- Stands on top of a motor housing, carries the power socket and leads its wires inside. IP65.
- Datum: the housing's top, z = 0; x along the motor, origin under the socket's centre.
- Housing: flat land 45 wide across the motor; M4 threads at x ±9.5, y ±14; a 22 mm wire hole at x = -2.5; an earth thread, M4, at x = 14.
- Gasket to the housing: 1 mm sheet, 50 square outside, squeezed to 0.8.
- Socket: flange 46 square, M3 x 12 screws at 36.5 spacing, its own 1 mm gasket; solder cups hang 7.5 below the flange.
- Grommet for a 20 mm hole in a 4 mm panel, with a 23 mm rim 2 high.
- The earth wire's ring terminal is clamped here; both joints must conduct.
- Socket face at most 45 above the housing.
- 6,000 a year.

The block is a small open box with bosses, the same every time, so it is die-cast in A380 and only its ends are machined. It is 48 mm square at the top, with walls of about 3.5 mm and a 4 mm floor that suits the grommet.

A bare foot, 38 x 36 mm, stands on the housing. Around it the underside is cut back 0.8 mm for the gasket, so metal limits the squeeze and carries the earth. Four 6 mm feet on top do the same for the socket. They stand at 29.3 mm, which leaves about 18 mm under the solder cups to bend the wires.

The M3 threads sit in corner bosses, cored from below to avoid thick metal. The earth boss rises to 9.5 mm, which lifts the ring terminal above the grommet's rim, and its screw goes on into the housing. The four fixing screws are inside, under the socket, where coolant can't reach them.

The part in build123d (millimetres):

```python
"""Connector block. z = 0 is the underside of its foot; x runs along the motor."""

import math
from build123d import *

FRAME = 130
STOCK = 0.5
DRAFT_OUT, DRAFT_IN = 0.8, 2.5
CLEAR = {3: 3.4, 4: 4.5, 5: 5.5}
PITCH = {3: 0.5, 4: 0.7, 5: 0.8, 6: 1}
DRILL_POINT = 140
LEAD_X = -2.5
GASKET_FITTED = 0.8
COVER_DRAFT_IN = 1.4
BLOCK_W, BLOCK_H, BLOCK_R = 48, 28.5, 2
BLOCK_POCKET, BLOCK_FLOOR, BLOCK_BOSS_D = 41, 4, 10
BOSS_CORE_D, BOSS_CORE_L = 5, 16  # hollows each corner boss from below
BLOCK_FOOT, BLOCK_FOOT_R = (38, 36), 3  # stands on the housing, inside the gasket
BLOCK_SCREWS = (19, 28)  # spacing along and across the motor
BLOCK_GASKET_W = 50
EARTH_X = 14
EARTH_BOSS_D = 9
EARTH_BOSS_H = 9.5
GROMMET_HOLE = 20
SOCKET_T = 4
SOCKET_SCREWS = 36.5
SOCKET_FOOT_D = 6  # on top of the block, round each screw and through the socket's gasket
SOCKET_THREAD = 7
SOCKET_DRILL = 8.5
STANDING = (Align.CENTER, Align.CENTER, Align.MIN)


def tan(degrees):
    return math.tan(math.radians(degrees))


def corners(along, across):
    return [(along / 2, across / 2), (-along / 2, across / 2), (-along / 2, -across / 2), (along / 2, -across / 2)]


SOCKET_HOLES = corners(SOCKET_SCREWS, SOCKET_SCREWS)
BLOCK_HOLES = corners(*BLOCK_SCREWS)
EARTH_HOLE = (EARTH_X, 0)


def half_section(points, radius=0):
    """A sketch in (radius, z), to be revolved."""
    with BuildSketch(Plane.XZ) as section:
        Polygon(*points, align=None)
        if radius:
            fillet(section.vertices().filter_by(lambda v: v.X > 0), radius)
    return section.sketch


def tapped_hole(d, thread, drill):
    """A blind hole down from z = 0: the thread at its major diameter, then the tap's drill and its point."""
    core = (d - PITCH[d]) / 2
    with BuildPart() as hole:
        revolve(half_section([(0, 0), (d / 2, 0), (d / 2, -thread), (core, -thread), (core, -drill), (0, -drill - core / tan(DRILL_POINT / 2))]), Axis.Z)
    return hole.part


def core_pin(d, top, bottom):
    """A tapered pin of the die, d across at its root, which lies at top."""
    with BuildPart() as pin:
        revolve(half_section([(0, top), (d / 2, top), (d / 2 - abs(top - bottom) * tan(DRAFT_IN), bottom), (0, bottom)]), Axis.Z)
    return pin.part


def socket_seat():
    """What the mill takes off above a receptacle's gasket face, z = 0: all but four feet, which it drills and taps."""
    with BuildPart() as cut:
        Box(FRAME, FRAME, SOCKET_T, align=STANDING)
        with Locations(*SOCKET_HOLES):
            Cylinder(SOCKET_FOOT_D / 2, GASKET_FITTED, align=STANDING, mode=Mode.SUBTRACT)
        with Locations(*[(x, y, GASKET_FITTED) for x, y in SOCKET_HOLES]):
            add(tapped_hole(3, SOCKET_THREAD + GASKET_FITTED, SOCKET_DRILL + GASKET_FITTED))
    return cut.part


def block_casting():
    high = BLOCK_H + GASKET_FITTED + STOCK
    top = Plane.XY.offset(high)
    with BuildPart() as casting:
        with BuildSketch(top):
            RectangleRounded(BLOCK_W, BLOCK_W, BLOCK_R)
        extrude(amount=-high - STOCK, taper=DRAFT_OUT)
        with BuildSketch(top) as pocket:
            Rectangle(BLOCK_POCKET, BLOCK_POCKET)
            with Locations(*corners(SOCKET_SCREWS + BLOCK_BOSS_D, SOCKET_SCREWS + BLOCK_BOSS_D)):
                RectangleRounded(2 * BLOCK_BOSS_D, 2 * BLOCK_BOSS_D, BLOCK_BOSS_D / 2, mode=Mode.SUBTRACT)
            fillet(pocket.vertices().filter_by(lambda v: max(abs(v.X), abs(v.Y)) > BLOCK_POCKET / 2 - 0.01), 1.5)
        extrude(amount=BLOCK_FLOOR - high, taper=COVER_DRAFT_IN, mode=Mode.SUBTRACT)
        with BuildSketch(Plane.XY.offset(BLOCK_FLOOR)):
            with Locations((EARTH_X + 2, 0)):
                RectangleRounded(EARTH_BOSS_D + 4, EARTH_BOSS_D, 4)
        extrude(amount=EARTH_BOSS_H - BLOCK_FLOOR, taper=DRAFT_IN)
        # cored: the corner bosses from below, and a lead for each screw's hole from above
        with Locations(*SOCKET_HOLES):
            add(core_pin(BOSS_CORE_D, -STOCK, BOSS_CORE_L), mode=Mode.SUBTRACT)
            add(core_pin(3 - PITCH[3], high, high - SOCKET_THREAD), mode=Mode.SUBTRACT)
    return casting.part


with BuildPart() as block:
    add(block_casting())
    split(bisect_by=Plane.XY, keep=Keep.TOP)
    with BuildSketch():
        Rectangle(BLOCK_GASKET_W, BLOCK_GASKET_W)
        RectangleRounded(*BLOCK_FOOT, BLOCK_FOOT_R, mode=Mode.SUBTRACT)
    extrude(amount=GASKET_FITTED, mode=Mode.SUBTRACT)
    with BuildSketch():
        with Locations((LEAD_X, 0)):
            Circle(GROMMET_HOLE / 2)
        with Locations(*BLOCK_HOLES, EARTH_HOLE):
            Circle(CLEAR[4] / 2)
    extrude(amount=EARTH_BOSS_H, mode=Mode.SUBTRACT)
    with Locations((0, 0, BLOCK_H)):
        add(socket_seat(), mode=Mode.SUBTRACT)

result = block.part
```
